Please design the plate that closes the top of a steel post and carries the head of a lifting arm. The post is a 159 × 8 pipe, and its axis is the datum. The head's own plate is 230 mm square and 15 thick, with holes for four M16 bolts at ±92, ±92 and two 10 mm dowels at ±100 on the x axis. The dowels are 30 long and should reach 13 mm into the head.

The head may come off for service and must go back to the same place, because its pivots line up with a cylinder mounted on the post. After welding, a hose fitting 29 mm across its corners is lowered into the pipe from above.

The joint carries about 9 kN downward, 2 kN·m of tilting in any direction and 330 N·m of twist. Yearly need: 120.

A square plate of 230 mm matches the head and is laser-cut from 20 mm S235, which welds readily to the pipe. The thickness gives each dowel 17 mm of grip with 13 mm left for the head.

Tilting is worst across the corners, where two bolts stand 260 mm apart: 2 kN·m / 0.26 m = 7.7 kN on one. The bolt holes are 18 mm, which leaves 2 mm of play. That is too loose to bring the pivots back into line, so the two dowels do the locating. Their holes are 9.97 mm for a press fit and are both drilled and reamed after welding, since weld shrinkage would move earlier holes and a reamer only follows the hole it finds.

The 60 mm hole in the middle lets the hose fitting through with room for a tool.

The model, in build123d:

```python
"""Post flange."""

import math
from build123d import *

CLEAR = {4: 4.5, 5: 5.5, 6: 6.6, 8: 9, 10: 11, 16: 18}
HEAD_W = 230
POST_FLANGE_T = 20
HEAD_BOLT_OFFSET = 92
HEAD_CORNER = 6
POST_VENT_D = 60
DOWEL_D = 10
DOWEL_X = 100
DOWEL_GRIP = 0.03
DOWEL_TIGHT = DOWEL_D - DOWEL_GRIP
CORNERS = [(1, 1), (-1, 1), (-1, -1), (1, -1)]


def around(pcd, count, start=0):
    """Points on a pitch circle."""
    return [(pcd / 2 * math.cos(a), pcd / 2 * math.sin(a)) for a in (math.radians(start + 360 * k / count) for k in range(count))]


def corners(x, y):
    return [(sx * x, sy * y) for sx, sy in CORNERS]


HEAD_HOLES, DOWELS = corners(HEAD_BOLT_OFFSET, HEAD_BOLT_OFFSET), around(2 * DOWEL_X, 2)

with BuildPart() as part:
    with BuildSketch():
        RectangleRounded(HEAD_W, HEAD_W, HEAD_CORNER)
    extrude(amount=POST_FLANGE_T)
    Hole(POST_VENT_D / 2)
    with Locations(*HEAD_HOLES):
        Hole(CLEAR[16] / 2)
    with Locations(*DOWELS):
        Hole(DOWEL_TIGHT / 2)

result = part.part
```
